Two tilting arms carry a tablet in a plastic back. One part is needed to join arms and back. Datum: the middle of the tablet; x sideways, z up.
- Arms: end faces 7.9 wide, centred on x = ±20.8, from z = −17.8 to 16.2. Each has M4 threads at z = 10.2 and −11.8, reached from the tablet's side.
- Plastic back: four M3 screws from behind at (±44, ±37). This part's front can't be reached once the tablet is on.
- Two 3 mm cables come forward between the arms at x = ±9.5, z = 29.
- Room: 130 x 247, and 8.9 deep from the arms' ends to the tablet, screw heads included.
- Worst load: someone lifts the robot by the head's lower edge; allow 21 N·m about x in this part.
- Dry, inside a housing; 40 a year.

The depth of 8.9 mm leaves room for a flat sheet and screw heads, and nothing here asks for a bend. So it is laser-cut from 1.9 mm 5052-H32, 104 x 90 mm.

The worst load pulls on the upper and lower M3 rows, 74 mm apart: 21/0.074 = 284 N a row, 142 N a screw. Each upper corner then bends just above the arms, where it is 36 mm wide: 142 x 20/(36 x 1.9²/6) = 131 MPa. The sheet yields at about 190.

A notch, 32 mm wide, runs from the top edge down to z = 17. The cables pass through it and can be laid in from above, plugs and all.

The arms get plain 4.5 mm holes. At the corners, holes of 4.2 mm take self-clinching M3 nuts, because 1.9 mm holds under four pitches of thread and no spanner reaches the front once the tablet is on.

The model, in CadQuery:

```python
"""Head plate. It lies flat, with Y up the head."""

import cadquery as cq

SHEET = 1.9
ARM_T = 7.94
CLEAR = {2.2: 2.7, 2.5: 2.9, 3: 3.4, 4: 4.5, 5: 5.5, 6: 6.6}
CLINCH = {3: (4.2, 6.3, 1.5), 4: (5.4, 7.9, 2), 5: (6.4, 8.7, 2), 6: (8.7, 11, 4)}  # self-clinching nuts: hole, body, height
SIDES = (1, -1)  # left, right
BASE_ROWS = [
    (27, 150, -93, 294, 40, 3.4, 2.0),
    (60, 150, -107, 321, 34, 3.9, 2.05),
    (95, 149, -113, 315, 28, 4.3, 2.2),
    (130, 147, -102, 277, 24, 4.3, 2.3),
    (160, 143, -82, 247, 24, 4.2, 2.3),
    (183, 131, -61, 224, 32, 3.9, 2.15),
    (208, 103, -24, 201, 61, 3.3, 2.15),
    (235, 70, 27, 179, 95, 2.6, 2.2),
    (259, 47, 68, 169, 118, 2.2, 2.2),
]
FOOT_Z = BASE_ROWS[-1][0]
MAST_Y = BASE_ROWS[-1][4]
LEAN = 3
MAST = cq.Location((0, MAST_Y, FOOT_Z), (-LEAN, 0, 0))
WORM_Y, TILT_HEIGHT = 26.1, 864
GEAR = MAST * cq.Location((0, -WORM_Y, TILT_HEIGHT))
TILT_AT = cq.Vector(GEAR.toTuple()[0])
ARM_X = 16.8
ARM_SCREW_Z = 11
HEAD_AT = cq.Vector(0, 65, 1124)
PLATE_HALF = (52, 45)
PLATE_SCREWS = [(x * 44, z * 37) for x in SIDES for z in SIDES]
ARM_Z = TILT_AT.z - HEAD_AT.z
ARM_SCREWS = [(x * (ARM_X + ARM_T / 2), ARM_Z + z * ARM_SCREW_Z) for x in SIDES for z in SIDES]


def mirrored(half):
    """A symmetric polygon from its half on the positive side."""
    return [*half, *[(-u, v) for u, v in reversed(half)]]


w, h = PLATE_HALF
result = (
    cq.Workplane("XY")
    .polyline(mirrored([(w, -h), (w, h), (16, h), (16, 17)]))
    .close()
    .extrude(SHEET)
    .edges("|Z")
    .fillet(4)
)
for d, places in ((CLEAR[4], ARM_SCREWS), (CLINCH[3][0], PLATE_SCREWS)):
    result = result.faces(">Z").workplane(origin=(0, 0, SHEET)).pushPoints(places).hole(d)
```
